An emergency parachute leaves an aircraft's belly glued to its own hatch, a 1.2 kg pack. The hatch must first swing down on a hinge at its rear edge, then come off completely. This part is the hatch's half of that hinge.

- Hinge bolt: 4 mm in diameter, fixed across the aircraft, 11.8 mm below the skin.
- The hatch's outer surface ends about 6 mm ahead of the bolt. It slopes down going forward, and 45 mm ahead of the bolt lies 4.7 mm below the bolt's axis.
- The fixed bracket has cheeks 32.6 mm apart, and between them a wall 8.5 mm behind the axis that reaches 12 mm below it.
- Shut, the hinge carries about 57 N. At 25 degrees open a spring still turns the hatch with 3.8 N m; there it must release forward.
- It sits in the airstream at 150 km/h.
- 120 a year.

The part has to be a hinge for 25 degrees and then stop being one. I make it a fork, open to the rear, so that moving the hatch forward frees it from the bolt.

A heel below the fork provides that movement. At 25 degrees it meets the bracket's wall 9 to 12 mm under the axis. The hatch then pivots on the heel, and 3.8 N m over 12 mm pulls the fork forward with about 317 N.

The bore is 4.3 mm. The fork's throat narrows to 3.6 mm to keep the bolt in, but over only 4 of its 32 mm of width, so it lets go easily. The 32 mm width leaves 0.3 mm at each cheek and keeps the hatch from twisting.

A tongue reaches 45 mm forward, shaped to the hatch's outer surface, for glue. PA12 printed from powder gives fork, heel and curved seat in one piece, filled and painted.

The part in build123d (millimetres):

```python
"""Hatch knuckle. A fork, open aft, on the hinge bolt. When the hatch is open, its heel meets the bracket and levers it forward off the bolt.

Drawn shut, in the aircraft's place: x runs to its left, y aft, z up. The bolt's axis lies at y = 854, z = 198."""

import functools
import math
from build123d import *

X = Vector(1, 0, 0)
ADD = Mode.ADD
CUT = Mode.SUBTRACT
BOND = 0.1  # half the glue line between tongue and hatch
FULLNESS = (2.3, 2.6)  # of the pod's section, above and below its widest line
POD = [  # station, half width, top, bottom
    (-25, 48, 326, 213), (0, 65, 343, 198), (30, 78, 356, 185), (100, 95, 371, 165), (220, 109, 384, 148),
    (370, 118, 392, 140), (520, 119, 395, 140), (670, 111, 393, 153), (820, 91, 387, 197), (970, 64, 377, 256),
    (1100, 47, 369, 286), (1220, 40, 366, 295), (1320, 38, 365, 299), (1430, 35, 364, 303)]
CHUTE_HINGE = Vector(0, 854, 198)
KNUCKLE_W = 32
HINGE_PIN = 4
CHUTE_OPEN = 25
HINGE_STOP = (8.5, -12)


def block(x, y, z, mode=ADD):
    """A box between limits."""
    with Locations((sum(x) / 2, sum(y) / 2, sum(z) / 2)):
        Box(abs(x[1] - x[0]), abs(y[1] - y[0]), abs(z[1] - z[0]), mode=mode)


def barrel(start, way, d, length, mode=ADD):
    """A cylinder, or a hole, from a point."""
    with Locations(Plane(start, z_dir=way).location):
        Cylinder(d / 2, length, align=(Align.CENTER, Align.CENTER, Align.MIN), mode=mode)


def both(size):
    return -size / 2, size / 2


def polygon(points, radius=0, grow=0):
    """A flat outline with round corners."""
    turn = sum(a[0] * b[1] - a[1] * b[0] for a, b in zip(points, [*points[1:], points[0]]))
    with BuildSketch() as outline:
        Polygon(*(points if turn > 0 else points[::-1]), align=None)
        if radius:
            fillet(outline.vertices(), radius)
        if grow:
            offset(amount=grow)
    return outline.sketch


def across(outline, x, mode=ADD):
    """A side view (y, z) drawn out between two values of x."""
    extrude(Plane.YZ.offset(x[0]) * outline, amount=x[1] - x[0], dir=X, mode=mode)


def faired(rows, at):
    """The values at a station, on curves through the rows that never overshoot them."""
    rates = [[(v - u) / (b[0] - a[0]) for u, v in zip(a[1:], b[1:])] for a, b in zip(rows, rows[1:])]
    slopes = [rates[0], *([2 * p * q / (p + q) if p * q > 0 else 0 for p, q in zip(a, b)] for a, b in zip(rates, rates[1:])), rates[-1]]
    k = min(max(sum(row[0] <= at for row in rows) - 1, 0), len(rows) - 2)
    step = rows[k + 1][0] - rows[k][0]
    t = (at - rows[k][0]) / step
    return [(1 + 2 * t) * (1 - t) ** 2 * a + t * (1 - t) ** 2 * step * p + t * t * (3 - 2 * t) * b + t * t * (t - 1) * step * q
            for a, b, p, q in zip(rows[k][1:], rows[k + 1][1:], slopes[k], slopes[k + 1])]


def spline(points, closed=False):
    return Edge.make_spline([Vector(p) for p in points], periodic=closed, parameters=list(range(len(points) + closed)))


def body_row(rows, y, inset=0):
    """Half width, top and bottom at a station, so far under the surface."""
    here, before, after = (faired(rows, y + step) for step in (0, -1, 1))
    return [v - way * inset * math.hypot(1, (b - a) / 2) for v, a, b, way in zip(here, before, after, (1, 1, -1))]


def oval(half, top, bottom, mid=None, fullness=FULLNESS, count=32):
    """Points (x, z) round a section of the fuselage."""
    mid, points = mid or (top + bottom) / 2, []
    for k in range(count):
        c, s = -math.cos(k * math.tau / count), -math.sin(k * math.tau / count)
        n = fullness[s < 0]
        r = (abs(c) ** n + abs(s) ** n) ** (-1 / n)
        points.append((half * r * c, mid + (top - mid if s > 0 else mid - bottom) * r * s))
    return points


@functools.cache
def pod(inset=0):
    """Pod and boom, or the room inside them."""
    return Solid.make_loft([Wire([spline([(x, y, z) for x, z in oval(*body_row(POD, y, inset))], True)]) for y in range(-25, 1426, 25)])


y, z, width, (back, low) = CHUTE_HINGE.Y, CHUTE_HINGE.Z, both(KNUCKLE_W), HINGE_STOP
with BuildPart() as knuckle:
    barrel(CHUTE_HINGE + X * width[0], X, 11, KNUCKLE_W)
    across(polygon([(y - 45, z - 6.5), (y, z - 5), (y, z + 4), (y - 7, z + 9), (y - 45, z + 9)]), width)
    across(Location((y, z), -CHUTE_OPEN) * polygon([(-8, -6), (2, low), (back, low), (back, low + 3), (4, -2), (0, 0)]), width)
    with Locations(CHUTE_HINGE):
        block(width, (0, 12), both(HINGE_PIN - 0.4), CUT)
        for end in width:  # the throat is tight in its middle only
            block((math.copysign(2, end), end), (0, 12), both(HINGE_PIN + 0.3), CUT)
    add(pod(-2 * BOND), mode=CUT)
    barrel(CHUTE_HINGE + X * width[0], X, HINGE_PIN + 0.3, KNUCKLE_W, CUT)

result = knuckle.part
```
